- Upper shell of a nacelle that holds a tilting rotor ahead of a foam wing. The same piece serves left and right; 600 a year.
- Datum: tilt axis, nacelle middle plane. Distances run aft and up.
- Tilt servo: 24 wide, 14 high, from 12 ahead to 24 aft, centred on the axis height. M2.5 threads in its top, 7.5 either side at 7 and 19 aft.
- The rotor's fork is 28 mm wide inside and swings round the servo. Below 8.5 up, it reaches 13.6 aft.
- Wing: leading edge at 69 aft, top about 7 up at 107 aft.
- An anchor in the wing has two seats, 8.1 mm across, 9 either side at 97 aft, floor 1 below the axis; one is drawn out 0.6 sideways. M3 x 20 screws come from 16.5 below.
- Lower shell meets it 5 below; it too is screwed to servo and anchor, and shares the load.
- Three 1.8 mm motor leads rise at 32.5 aft, turn forward and must be held.
- Load: 20 N up at the axis. Stay under 18 up.

The shell links servo to wing. Its roof is 1.5 mm thick over the servo and lies directly on the case, with four 2.8 mm holes for the servo's screws. Ahead of 14 mm aft it narrows to the servo's width, a flat tongue that stays inside the swinging fork. Behind that it is 28 mm wide with 1.85 mm walls.

Over the wing the walls follow the airfoil, and from 89 mm aft the whole underside does; ahead of that the roof stays flat between them. A flange 33 mm wide rests on the foam and steadies the shell, while the posts take the clamping. Beside the 28 mm body this flange is thinnest at about 101 aft, with 1.04 mm, and sintered PA12 should have 1 mm. That sets the corners of its top line at 92 and 107 aft, which lie 6.2 and 8.1 mm up: with both 0.4 mm lower, the flange would thin to 0.64 mm and lack its 1 mm from 86 aft to its end. Two 7.8 mm posts go down through the wing into the anchor's seats. They hold heat-set M3 inserts, so the screws from below clamp both shells and never bear on foam.

The leads come up through a rounded opening and pass under a small bridge, 5.4 mm wide and 1.8 high inside, which takes all three side by side. That is just the leads' own size, so alone it guides them but gives no sure grip. I therefore fix them with a dab of silicone adhesive, worked under the bridge into the corners round the leads; it has to cure before the rotor is first tilted.

I choose laser-sintered PA12: the airfoil hollow, posts and bridge need no tools, and the shape is symmetric enough to fit either wing.

The model, in FreeCAD:

```python
"""Nacelle top.

x runs from the nacelle's middle plane, y aft from the wing's leading edge, z up from the ground under the aircraft.
The tilt axis, the brief's datum, lies at y = -69, z = 83.5.
"""

import math
import FreeCAD as App
import Part
from FreeCAD import Vector

FIT = 0.3  # play in every printed hole and seat
TRAILING_Y, TRAILING_SWEEP = 195, 5.6
WING_Z, NOSE_Z, WEDGE = 69.5, 78, 9.6
EDGE_T = 3  # of all trailing edges: the thinnest wall that beads fill
NACELLE_X = 213.5
TILT_Y = -69
TILT_Z = 83.5
NACELLE_HALF, NACELLE_TOP, NACELLE_BOTTOM, NACELLE_FRONT = 14, 92, 74.5, -55
FLANGE_HALF, FLANGE_Y, SPINE_END, SPINE_CORNER = 16.5, 38, 36, 8
NACELLE_TONGUE_Y = -66  # both shells reach on over the servo, inside the rotor's fork
KEEL_Y, KEEL_Z, RAMP_Y = 86, WING_Z - 2.5, (-36, 8)  # the lower shell runs on under the wing and covers the leads
POST_X = 9
POST_Y = 28
POST_Z = 82.5
POST_D = 7.8
PHASE_Y, PHASE_D, BRIDGE_Y = -36.5, 1.8, (-46, -43)  # the motor's leads rise through the nacelle and are held under a bridge with silicone adhesive
TILT_SERVO_W = 24
TILT_SERVO_H = 14
TILT_SERVO_SCREWS = [(x, y) for y in (7, 19) for x in (-7.5, 7.5)]

# Drawing planes, with normals +z, +x and -y
XY = App.Rotation()
YZ = App.Rotation(Vector(1, 1, 1), 120)
XZ = App.Rotation(Vector(1, 0, 0), 90)


def tan(degrees):
    return math.tan(math.radians(degrees))


def trailing_edge(x):
    return TRAILING_Y - x * tan(TRAILING_SWEEP)


def around(middle, size):
    return middle - size / 2, middle + size / 2


def rectangle(u, v):
    return [(u[0], v[0]), (u[1], v[0]), (u[1], v[1]), (u[0], v[1])]


def both_sides(half):
    """An outline from the corners of its half at +x."""
    return [*half, *((-p[0], *p[1:]) for p in reversed(half))]


def outline(points):
    """A face through corners (u, v) or (u, v, radius)."""
    corners = []  # start, middle and end of each corner's arc
    for i, (u, v, *radius) in enumerate(points):
        corner = Vector(u, v, 0)
        if radius and radius[0]:
            r = radius[0]
            before, after = points[i - 1], points[(i + 1) % len(points)]
            a = (Vector(before[0], before[1], 0) - corner).normalize()
            b = (Vector(after[0], after[1], 0) - corner).normalize()
            half = a.getAngle(b) / 2
            reach = r / math.tan(half)
            middle = corner + (a + b).normalize() * (r / math.sin(half) - r)
            corners.append((corner + a * reach, middle, corner + b * reach))
        else:
            corners.append((corner, None, corner))
    edges = []
    for i, (start, middle, end) in enumerate(corners):
        if middle is not None:
            edges.append(Part.Arc(start, middle, end).toShape())
        edges.append(Part.makeLine(end, corners[(i + 1) % len(corners)][0]))
    return Part.Face(Part.Wire(edges))


def prism(plane, offset, points, height):
    """An outline drawn on a plane and extruded along its normal."""
    body = outline(points).extrude(Vector(0, 0, height))
    body.Placement = App.Placement(plane.multVec(Vector(0, 0, offset)), plane)
    return body


def block(x, y, z):
    return Part.makeBox(x[1] - x[0], y[1] - y[0], z[1] - z[0], Vector(x[0], y[0], z[0]))


def rod(start, end, d):
    """A cylinder between two points."""
    way = Vector(*end) - Vector(*start)
    return Part.makeCylinder(d / 2, way.Length, Vector(*start), way)


def wing_section(x):
    """The airfoil at x."""
    chord, top, floor = trailing_edge(x), WING_Z + EDGE_T, WING_Z

    def wedge(share):
        return share * chord, top + (1 - share) * chord * tan(WEDGE)

    def bezier(points):
        curve = Part.BezierCurve()
        curve.setPoles(points)
        return curve.toShape()

    upper = [Vector(x, *p) for p in ((0, NOSE_Z), (0, NOSE_Z + 0.036 * chord), wedge(0.21), wedge(0.45))]
    lower = [Vector(x, *p) for p in ((0.2 * chord, floor), (0.06 * chord, floor), (0, floor + 2.5), (0, NOSE_Z))]
    tail = [upper[-1], Vector(x, chord, top), Vector(x, chord, floor), lower[0]]
    return Part.Face(Part.Wire([bezier(upper), *(Part.makeLine(a, b) for a, b in zip(tail, tail[1:])), bezier(lower)]))


INSERT_D, INSERT_L = 4, 4


def insert_hole(mouth, depth):
    """For a heat-set M3 insert, with room behind it for the screw's tip."""
    x, y, z = mouth
    return rod(mouth, (x, y, z + INSERT_L), INSERT_D).fuse(rod(mouth, (x, y, z + depth), 3.2))


def wing_under_nacelle():
    """The wing's section at the nacelle's inner edge, where it is thickest; both nacelles share their shells."""
    x = NACELLE_X - FLANGE_HALF
    return wing_section(x).translated(Vector(-x - 20, 0, 0)).extrude(Vector(40, 0, 0))


def nacelle():
    """Both shells as one, about the nacelle's middle plane."""
    side = [(NACELLE_FRONT, NACELLE_BOTTOM), (RAMP_Y[0], NACELLE_BOTTOM), (RAMP_Y[1], KEEL_Z), (KEEL_Y - 4, KEEL_Z), (KEEL_Y, WING_Z + 1),
            (FLANGE_Y, WING_Z + 1), (FLANGE_Y, NACELLE_TOP), (NACELLE_FRONT, NACELLE_TOP)]
    front = both_sides([(NACELLE_HALF, 60), (NACELLE_HALF, NACELLE_TOP - 1.75), (NACELLE_HALF - 1.75, NACELLE_TOP)])
    spine = prism(XY, NOSE_Z, both_sides([(NACELLE_HALF, NACELLE_FRONT, 0), (NACELLE_HALF, SPINE_END, SPINE_CORNER)]), 20)
    flange = [(-1.3, 76, 0), (1.5, 71, 5), (11, KEEL_Z, 8), (FLANGE_Y, KEEL_Z, 0), (FLANGE_Y, 91.6, 0), (23, 89.7, 40), (8, 86, 20), (-1.3, 81, 5)]
    half, low, high = (TILT_SERVO_W + FIT) / 2, *around(TILT_Z, TILT_SERVO_H)
    room = [(NACELLE_TONGUE_Y, low), (RAMP_Y[0] + 1, low), (RAMP_Y[1] + 1, WING_Z + 0.2), (20, WING_Z + 0.2), (20, high), (NACELLE_TONGUE_Y, high)]
    tongue_plan = both_sides([(half, NACELLE_TONGUE_Y, 3), (half, NACELLE_FRONT, 0)])

    shell = prism(YZ, -NACELLE_HALF, side, 2 * NACELLE_HALF)
    shell = shell.common(prism(XZ, -100, front, 200))
    shell = shell.common(spine.fuse(block((-20, 20), (-100, 100), (60, NOSE_Z))))
    shell = shell.fuse(prism(YZ, -FLANGE_HALF, flange, 2 * FLANGE_HALF)).removeSplitter()
    shell = shell.fuse(prism(XY, NACELLE_BOTTOM, tongue_plan, NACELLE_TOP - NACELLE_BOTTOM)).removeSplitter()
    shell = shell.cut(prism(YZ, -half, room, 2 * half))
    shell = shell.cut(wing_under_nacelle())
    for x, y in TILT_SERVO_SCREWS:
        shell = shell.cut(rod((x, TILT_Y + y, NACELLE_BOTTOM), (x, TILT_Y + y, NACELLE_TOP), 2.8))
    way = [(*p, 1.5) for p in rectangle(around(0, 3 * PHASE_D + 2), (PHASE_Y - 5.5, PHASE_Y + 4))]  # for the motor's leads
    return shell.cut(prism(XY, KEEL_Z, way, 30))


grip = 3 * PHASE_D
shell = nacelle().common(block((-50, 50), (-100, 100), (NOSE_Z + 0.5, 120)))
for way in (1, -1):  # posts that reach through the wing into its anchor
    shell = shell.fuse(rod((way * POST_X, POST_Y, POST_Z), (way * POST_X, POST_Y, NACELLE_TOP - 1), POST_D)).removeSplitter()
    shell = shell.cut(insert_hole((way * POST_X, POST_Y, POST_Z), 6))
arch = both_sides([(grip / 2 + 1.6, NACELLE_TOP - 0.5, 0), (grip / 2 + 1.6, NACELLE_TOP + PHASE_D + 1.3, 1.2)])
shell = shell.fuse(prism(XZ, -BRIDGE_Y[1], arch, BRIDGE_Y[1] - BRIDGE_Y[0])).removeSplitter()
shell = shell.cut(block(around(0, grip), BRIDGE_Y, (NACELLE_TOP, NACELLE_TOP + PHASE_D)))

result = shell.removeSplitter()
Part.show(result)
```
